- Encloses the gears that turn a rover's arm, and carries their motor and the pinion's lower bearing.
- Datum: arm axis at the deck's underside; up positive.
- Large gear: 160 mm over its teeth, from −34 to −10.
- Pinion axis: (32.1, −88.3). Lower bearing 25 × 37 × 7, top at −42.
- Motor: 28 mm body hanging down, face at −64, 16 mm pilot, four M3 on 22 mm.
- Angle sensor board: underside at −39.1, screws at (±29, 0), cable leaving downward.
- Deck: tapping screws, 4.2 mm, through 4.5 mm holes at (±78, 80) and (±78, −108), reaching 14 mm down. Dowels of 4 mm, 7 mm proud, at (55, 80) and (−55, −108).
- Room: 175 mm between two beams.
- Loads: 200 N on the bearing, 6 N m from the motor.
- Outdoors, dust. One a year.

A single case with this many seats at different heights suits a filament print. PETG is tough enough for 200 N. It prints on its floor, with support only in the motor's socket.

The tub is 172 × 204 × 80 mm, with 3 mm walls and a 5 mm floor, and clears the large gear by 3 mm at the sides. A 52 mm tower holds the motor from below and the bearing on top, so both share one axis. The bearing's seat is 37.3 mm, with room for epoxy, since a print is not round enough to press into.

The dowels set the gears' centre distance. Near the motor the hole is round; the far one is a slot, 2 mm longer than wide, that points at the first. The print may shrink over those 218 mm and still fit the dowels, and the pinion, being nearer the round hole, moves little. The screws need room for it too: if the print shrinks by 0.3 %, the farthest one, 230 mm from the round hole, is out by 0.7 mm, and the deck's 4.5 mm holes give it only 0.15 mm. The deck's designer is therefore asked to open those four holes to 6 mm: that gives 0.9 mm, where 5.5 mm would give only 0.65 mm, and the screws' 8 mm heads still cover them.

Two posts carry the sensor board, and a 9 mm hole lets its cable out. The cable is only 2.5 mm thick, and an open gap round it would let dust in to the gears, so the hole is filled round the cable with neutral-cure silicone sealant once the cable is through.

The model, in build123d:

```python
"""Gear case. The origin lies on the arm's axis at the case's underside, 80 mm below the deck's underside; the heights among the constants count from the ground."""

import math
from build123d import *

X, Y, Z = Vector(1, 0, 0), Vector(0, 1, 0), Vector(0, 0, 1)  # to the rover's left, to its rear, up
CLEAR = {3: 3.4, 4: 4.5, 5: 5.5, 6: 6.6, 8: 8.4}  # clearance holes
PILOT = {2.9: 2.3, 4.2: 3.3}  # pilot holes of tapping screws
EDGE = 0.5
BOND = 0.3
CENTRE = [(0, 0)]


def polar(r, angle):
    return (r * math.cos(math.radians(angle)), r * math.sin(math.radians(angle)))


def circle_of(count, pcd, start=0):
    return [polar(pcd / 2, start + 360 * k / count) for k in range(count)]


def corners(x, y, about=(0, 0)):
    return [(about[0] + a * x, about[1] + b * y) for a, b in ((1, 1), (-1, 1), (-1, -1), (1, -1))]


SENSOR_HOLES = [(0, -29), (0, 29)]
SMALL_MOTOR = dict(body=[(28, 42), (27, 34), (24, 6)], pilot=16, shaft=(6, 22), key=(2, 12), screw=3, pcd=22)
BASE_MOTOR = SMALL_MOTOR | dict(body=[(28, 58), (27, 34), (24, 6)])  # its brake sits at the gearbox's input
RAIL = 20
SILL_Z = 345
BOARD_T = 1.6
DECK_T = 5
DECK_Z = SILL_Z - RAIL / 2
BASE_MODULE = 2
BASE_TEETH = 78
BASE_PINION_TEETH = 16
BASE_GEAR_Z = 296
BASE_MOTOR_ANGLE = -70
BASE_MOTOR_AT = polar(BASE_MODULE * (BASE_TEETH + BASE_PINION_TEETH) / 2, BASE_MOTOR_ANGLE)
CASE, CASE_AT, CASE_Z, CASE_WALL, CASE_FLOOR = (172, 204), (0, -14), 250, 3, 5
CASE_R, CASE_BOSS, CASE_PILOT, CASE_HOLES = 8, 14, 18, corners(78, 94, CASE_AT)
CASE_DOWELS, DOWEL = corners(55, 94, CASE_AT)[::2], (4, 12)
DOWEL_PLAY, DOWEL_SLOT = 0.2, 2  # the dowel far from the motor stands in a slot, so much longer than wide, that points at the other
TOWER_D, BASE_MOTOR_Z, TOWER_TOP = 52, 266, 288  # in the case: it takes the motor and the pinion's lower bearing
SENSOR_GAP = 2
CHIP_T = 1.5
SENSOR_POST_D = 9
SENSOR_WAY = (-17, 0)  # the sensor cable's hole, filled round the cable with silicone sealant
BASE_SENSOR_Z = BASE_GEAR_Z - SENSOR_GAP - CHIP_T - BOARD_T
BEARINGS = {"7004": (20, 42, 12), "6001": (12, 28, 8), "F6901": (12, 24, 6), "F6802": (15, 24, 5), "6802": (15, 24, 5), "6805": (25, 37, 7),
            "6803": (17, 26, 5), "686": (6, 13, 5), "624": (4, 13, 5), "6908": (40, 62, 12), "6810": (50, 65, 7)}
UP = (Align.CENTER, Align.CENTER, Align.MIN)
DOWN = (Align.CENTER, Align.CENTER, Align.MAX)


def level(z):
    return Plane.XY.offset(z)


def facing(origin, z, x=None):
    """A plane that looks along z; its x is the first axis square to that, unless given."""
    z = Vector(z)
    return Plane(origin, x_dir=x if x is not None else (Y if abs(z.X) > 0.9 else (X - z * z.X).normalized()), z_dir=z)


def holes(plane, points, d, depth):
    with Locations(plane), Locations(*points):
        Cylinder(d / 2, depth, align=DOWN, mode=Mode.SUBTRACT)


def seats(plane, points, d, depth, edge=EDGE):
    """Bores with a lead-in."""
    holes(plane, points, d, depth)
    with Locations(plane), Locations(*points):
        Cone(d / 2 - edge, d / 2 + edge, 2 * edge, align=DOWN, mode=Mode.SUBTRACT)


def post(plane, d, height, points=CENTRE):
    with Locations(plane), Locations(*points):
        Cylinder(d / 2, height, align=UP)


def rounded(w, h, radius, at=(0, 0), plane=Plane.XY):
    with BuildSketch(plane) as sketch, Locations(at):
        RectangleRounded(w, h, radius)
    return sketch.sketch


def face_holes(motor, at=(0, 0)):
    return [(at[0] + x, at[1] + y) for x, y in circle_of(4, motor["pcd"], 45)]


def motor_seat(plane, motor, depth, at=(0, 0)):
    """Pilot and screw holes for a gear motor's face."""
    holes(plane, [at], motor["pilot"] + 0.2, depth)
    holes(plane, face_holes(motor, at), CLEAR[motor["screw"]], depth)


def heading(a, b):
    return math.degrees(math.atan2(b[1] - a[1], b[0] - a[0]))


SENSOR_POSTS = [(y, x) for x, y in SENSOR_HOLES]

height, face, top, sensor = (z - CASE_Z for z in (DECK_Z - DECK_T, BASE_MOTOR_Z, TOWER_TOP, BASE_SENSOR_Z))
_, d, width = BEARINGS["6805"]
(far, near), bore, depth = CASE_DOWELS, DOWEL[0] + DOWEL_PLAY, DOWEL[1] - DECK_T + 1
with BuildPart() as part:
    extrude(rounded(*CASE, CASE_R, CASE_AT), height)
    extrude(rounded(CASE[0] - 2 * CASE_WALL, CASE[1] - 2 * CASE_WALL, CASE_R - CASE_WALL, CASE_AT, level(CASE_FLOOR)), height, mode=Mode.SUBTRACT)
    post(level(0), CASE_BOSS, height, CASE_HOLES + CASE_DOWELS)
    holes(level(height), CASE_HOLES, PILOT[4.2], CASE_PILOT)
    seats(level(height), [near], bore, depth)
    with BuildSketch(level(height)) as way, Locations(far):
        SlotCenterToCenter(DOWEL_SLOT, bore, rotation=heading(near, far))
    extrude(way.sketch, -depth, mode=Mode.SUBTRACT)
    chamfer([e for e in part.edges().group_by(Axis.Z)[-1] if (e.center() - Vector(*far, height)).length < bore], EDGE)
    post(level(0), TOWER_D, top, [BASE_MOTOR_AT])
    seats(facing((*BASE_MOTOR_AT, 0), -Z), CENTRE, BASE_MOTOR["body"][0][0] + 0.5, face)
    motor_seat(level(face + CASE_FLOOR), BASE_MOTOR, CASE_FLOOR, BASE_MOTOR_AT)
    holes(level(top), [BASE_MOTOR_AT], d - 4, top - face - CASE_FLOOR)
    seats(level(top), [BASE_MOTOR_AT], d + BOND, width)
    post(level(0), SENSOR_POST_D, sensor, SENSOR_POSTS)
    holes(level(sensor), SENSOR_POSTS, PILOT[2.9], 10)
    holes(level(CASE_FLOOR), [SENSOR_WAY], 9, CASE_FLOOR)

result = part.part
```
